Inside a desk cabinet, two upright partitions separate tall spaces at the ends from three equal flat spaces in the middle. The cabinet's floor and top are 346 mm apart and may be grooved up to 5 mm deep. Distances count from the centre line of the posts behind: the back panel's face lies 6.5 mm behind it, and the shut flap comes within 184 mm ahead of it at the top. Each partition holds the ends of two 9 mm shelves, centred 59.2 mm above and below mid-height, whose front corners stand 148 mm ahead. Together these put up to 75 N on it. Hands reach past its front edge for papers. The works needs 600 a year, and would like to stock a single shape.

The load is small, so looks and the shelf joints set the thickness. Solid teak 9 mm thick needs no lipping, and under a 3 mm housing it still keeps 6 mm.

The piece is 355 mm high. It enters the floor and top by 4.5 mm each, which leaves 0.5 mm of play at either end of 5 mm grooves. It is 161.5 mm deep and stops 155 mm ahead, well clear of the flap.

Two housings, 9.2 mm wide, take the shelves. They run out at the back, since the shelves too reach the back panel, and stop 6.5 mm short of the front edge, so that no joint shows. The shelves go in endwise, before the second partition is pushed onto their other ends. The housings' round ends are what a router cutter leaves. The front edge is rounded by 4 mm on both sides, for the hand and to suit the round end of a routed groove.

Since the housings lie evenly about mid-height, the piece turned over serves the other side.

The model, in FreeCAD:

```python
"""Divider. Alike top and bottom, so that one shape serves both sides."""

import FreeCAD as App
import Part
from FreeCAD import Vector

PITCH = 44
BOARD = 18
THIN = 9
LOW_Z = 324
CASE_UP = 19
CASE_DOWN = 8
LUG_FLAT = 3
BACK_Y = 6.5
DIVIDER_Y = -155
NOSE = 4
TRAY_Y = -148
GROOVE, HOUSING, FIT, END_PLAY = 5, 3, 0.2, 0.5  # grooves for back and dividers, housings for inner shelves
LUG_DROP, TOP_Z = BOARD + LUG_FLAT, LOW_Z + CASE_UP * PITCH
TIE_Z = TOP_Z - LUG_DROP - CASE_DOWN * PITCH     # the cabinet hangs by its top; the screws into its floor float in their holes
FLOOR_Z = TIE_Z + BOARD / 2
CLEAR_H = TOP_Z - BOARD - FLOOR_Z
BACK_H = CLEAR_H + 2 * (GROOVE - END_PLAY)
TRAY_OFFSET = (CLEAR_H + THIN) / 6
SIDES = (-1, 1)


def divider_housings():
    """(y, z) of the two stopped housings for the inner shelves."""
    front, rear = TRAY_Y - END_PLAY, BACK_Y + THIN
    x, r = -THIN / 2, (THIN + FIT) / 2
    housings = []
    for s in SIDES:
        z = s * TRAY_OFFSET
        low, high = Vector(x, front + r, z - r), Vector(x, front + r, z + r)
        end = Part.Arc(low, Vector(x, front, z), high).toShape()
        sides = Part.makePolygon([high, Vector(x, rear, z + r), Vector(x, rear, z - r), low])
        face = Part.Face(Part.Wire([end] + sides.Edges))
        housings.append(face.extrude(Vector(HOUSING, 0, 0)))
    return housings


def divider_outline():
    return Part.makeBox(
        THIN, BACK_Y - DIVIDER_Y, BACK_H,
        Vector(-THIN / 2, DIVIDER_Y, -BACK_H / 2),
    )


outline, housings = divider_outline(), divider_housings()
nose_edges = [
    e for e in outline.Edges
    if all(abs(v.Y - DIVIDER_Y) < 1e-6 for v in e.Vertexes)
    and abs(e.tangentAt(e.FirstParameter).z) > 0.99
]
divider = outline.makeFillet(NOSE, nose_edges).cut(housings)

result = divider
Part.show(result)
```
